The fixed ring of a ball bearing that must tilt in its housing to follow a shaft. All positions are measured along the axis from the ball row.

- Housing seat: hollow sphere, 72 mm, 21 mm wide, with a 3 mm grease groove centred 5.7 mm to the front.
- A slot in the seat's side, 23 mm high and reaching radius 39, runs from 2.5 mm in front to the rear. A 3 × 4 mm spring pin standing in it must stop the ring creeping.
- Nine balls of 11.112 mm on a 53.5 mm circle. The heaviest loaded sees 5 × 15,300/9 = 8.5 kN at standstill.
- On each side a seal cup of 0.5 mm steel rests 7.2 mm out. It enters at 64.7 mm diameter, and its 2 mm rim is then rolled out to 65.8.
- Grease must reach the balls.
- Yearly need: 20,000.

The ball load calls for a fully hardened raceway, so this is 100Cr6, forged, turned, drilled, then hardened and ground. The outside is a 72 mm sphere cut to 20 mm wide, which keeps it inside the 21 mm seat. The raceway radius is 5.75 mm, 0.517 of the ball, and 3.7 mm of steel remains behind it.

The 1.5 mm grease hole sits 5.7 mm forward, in line with the groove. It opens on the land between the raceway's edge at 4.5 mm and the seal shoulder at 7.2 mm, so no ball rolls over it.

The pin's blind hole is 4.5 mm to the rear, where the slot is. Its floor at radius 33.2 leaves 1.5 mm to the raceway and lets the pin stand about 1.5 mm proud.

Each seal recess is 64.8 mm, with a 65.8 mm groove inside it. The rolled rim then sits behind a ledge 0.5 mm high.

The part in build123d (millimetres):

```python
"""Outer ring."""

from build123d import *

SPHERE_D = 72
GREASE_Y = 5.7
RING_CHAMFER = 0.5
OUTER_W = 20
LAND_D, RECESS_D, RECESS_Z = 60.2, 64.8, 7.2  # lands and seal recesses
SEAL_GROOVE_D, SEAL_GROOVE_W = 65.8, 2
BALL_D = 11.112
PITCH_D = 53.5
RACE_R = 5.75
OUTER_RACE = (PITCH_D + BALL_D) / 2 - RACE_R
FEED_D, FEED_ANGLE = 1.5, 90  # grease hole in the outer ring
PIN_D = 3
PIN_L = 4
PIN_Z = -4.5
PIN_FOOT = 33.2
ABOVE = (Align.CENTER, Align.CENTER, Align.MIN)


def radial(angle, r, z):
    """A place on a ring, with its z pointing away from the shaft."""
    return Rot(0, 0, angle) * Pos(r, 0, z) * Rot(0, 90, 0)


with BuildPart() as ring:
    with BuildSketch(Plane.XZ) as section:
        Circle(SPHERE_D / 2)
        with Locations((LAND_D / 2, 0)):
            Rectangle(OUTER_W, OUTER_W, align=(Align.MIN, Align.CENTER), mode=Mode.INTERSECT)
        chamfer(section.vertices().filter_by(lambda v: v.X > RECESS_D / 2 and abs(v.Y) > RECESS_Z), RING_CHAMFER)
        with GridLocations(0, OUTER_W + 2 * RECESS_Z, 1, 2):
            Rectangle(RECESS_D, OUTER_W, mode=Mode.SUBTRACT)
        with GridLocations(0, SEAL_GROOVE_W + 2 * RECESS_Z, 1, 2):
            Rectangle(SEAL_GROOVE_D, SEAL_GROOVE_W, mode=Mode.SUBTRACT)
        with Locations((OUTER_RACE, 0)):
            Circle(RACE_R, mode=Mode.SUBTRACT)
    revolve(axis=Axis.Z)
    with Locations(radial(FEED_ANGLE, 0, GREASE_Y)):
        Cylinder(FEED_D / 2, SPHERE_D, align=ABOVE, mode=Mode.SUBTRACT)
    with Locations(radial(0, PIN_FOOT, PIN_Z)):
        Cylinder(PIN_D / 2, PIN_L, align=ABOVE, mode=Mode.SUBTRACT)

result = ring.part
```
